- Holds the motor end of a 12 mm ball screw in a bench mill and takes all of its thrust.
- Datum: the screw's axis. The mounting face lies 20 below it, with two M5 threads 37 apart.
- Bearings: a matched angular-contact pair, 8 × 22, 14 wide together.
- On the motor's side a cap presses on the outer rings. It is 26 × 30, its spigot enters 1 mm, and its four M3 screws stand on 19 × 22.
- On the other side a polyurethane stop ring, 20 × 26, is glued on; the nut runs against it.
- Room: 52 wide and 24 along the screw.
- Thrust: 1,400 N continuous, 2,800 N peak, both ways.
- Chips reach it. Needed: 400 a year.

Thrust acts 20 mm above the mounting face, so the block must resist tipping as well as hold the bearings square. I mill it from C45, 50 mm wide and 18 mm long, and blacken it.

The seat is bored 21.99 mm and 15 mm deep: 14 mm for the pair and 1 mm for the cap's spigot. Behind it, a shoulder 2 mm high and 3 mm thick takes the thrust away from the motor. Its ring of 126 mm² bears 2,800 / 126 = 22 MPa. Thrust toward the motor goes through the cap into its four M3 screws, 700 N each.

Two ears take M5 screws from above, with sunk heads. At peak the tipping moment is 56 N m; over the 9 mm from screw to edge, each screw sees 3.1 kN. The centre boss is 26 mm wide, as wide as the stop ring, and carries the cap's upper threads.

No dowel locates the block; it is aligned to the screw and then held by friction. Two screws of class 8.8, at 7 kN each and a friction of 0.15, would hold 2.1 kN, which is enough for the continuous thrust but 0.7 kN short of the peak. The screws are therefore of class 12.9, tightened to 10 N m on faces wiped free of oil: at 12 kN each they hold 3.6 kN.

CAD program (CadQuery, mm):

```python
"""Fixed support.

The screw's axis is z, pointing away from the motor; y points down, to the mounting face at y = 20. The block begins at z = 41, on the motor's side.
"""

from math import radians, tan
import cadquery as cq

LEAD_IN = 0.5
GRIP = 0.01
SHOULDER = 2  # behind a bearing's outer ring
SUPPORT_W, SUPPORT_H, SUPPORT_EAR, SUPPORT_TOP, SUPPORT_BOSS, SUPPORT_HOLES = 50, 20, 7, 15, 26, 37
CAP_AT = 36
CAP_T = 5
FIXED_L = 18
FIXED_AT = CAP_AT + CAP_T
THRUST_AT = FIXED_AT + 1  # first angular-contact bearing
FEED_BEARING = (8, 22, 7)

PITCH = {3: 0.5, 4: 0.7, 5: 0.8, 6: 1, 8: 1.25, 12: 1.5, 16: 1.5}
CLEARANCE = {3: 3.4, 4: 4.5, 5: 5.5, 6: 6.6, 8: 9}
COUNTERBORE = {3: 6.2, 4: 7.5, 5: 9.5, 6: 11, 8: 14}


def tapped(m, depth):
    """A tapped hole from z = 0 upward; its drill goes two pitches further and ends in a 140 degree point."""
    drill = (m - PITCH[m]) / 2
    end = depth + 2 * PITCH[m]
    return (
        cq.Workplane("XZ")
        .polyline([
            (0, 0), (m / 2, 0), (m / 2, depth), (drill, depth), (drill, end),
            (0, end + drill * tan(radians(20))),
        ])
        .close()
        .revolve(360, (0, 0), (0, 1))
        .val()
    )


_, outside, width = FEED_BEARING

support = (
    cq.Workplane("XY", origin=(0, 0, FIXED_AT))
    .center(0, (SUPPORT_H - SUPPORT_EAR) / 2)
    .rect(SUPPORT_W, SUPPORT_H + SUPPORT_EAR)
    .extrude(FIXED_L)
)
boss = (
    cq.Workplane("XY", origin=(0, -SUPPORT_TOP / 2, FIXED_AT))
    .rect(SUPPORT_BOSS, SUPPORT_TOP)
    .extrude(FIXED_L)
)
support = support.union(boss)

# bearing seat, with its shoulder and lead-in
support = (
    support.faces("<Z")
    .workplane(origin=(0, 0, FIXED_AT))
    .cboreHole(outside - 2 * SHOULDER, outside - GRIP, THRUST_AT - FIXED_AT + 2 * width)
    .faces("<Z")
    .edges("%CIRCLE")
    .chamfer(LEAD_IN)
)

# class 12.9, 10 N m, on faces wiped free of oil: friction alone holds the peak thrust
support = (
    support.copyWorkplane(cq.Workplane("XZ", origin=(0, -SUPPORT_EAR, FIXED_AT + FIXED_L / 2)))
    .pushPoints([(-SUPPORT_HOLES / 2, 0), (SUPPORT_HOLES / 2, 0)])
    .cboreHole(CLEARANCE[5], COUNTERBORE[5], 5.5)
)

# tapped holes for the cap's M3 x 10 screws
cap_hole = tapped(3, round(10 - CAP_T + 1.5 * PITCH[3] + 0.3, 1))
cap_holes = (
    cq.Workplane("XY", origin=(0, 0, FIXED_AT))
    .rarray(19, 22, 2, 2)
    .eachpoint(lambda loc: cap_hole.moved(loc), useLocalCoordinates=True)
)
support = support.cut(cap_holes)

result = support
```
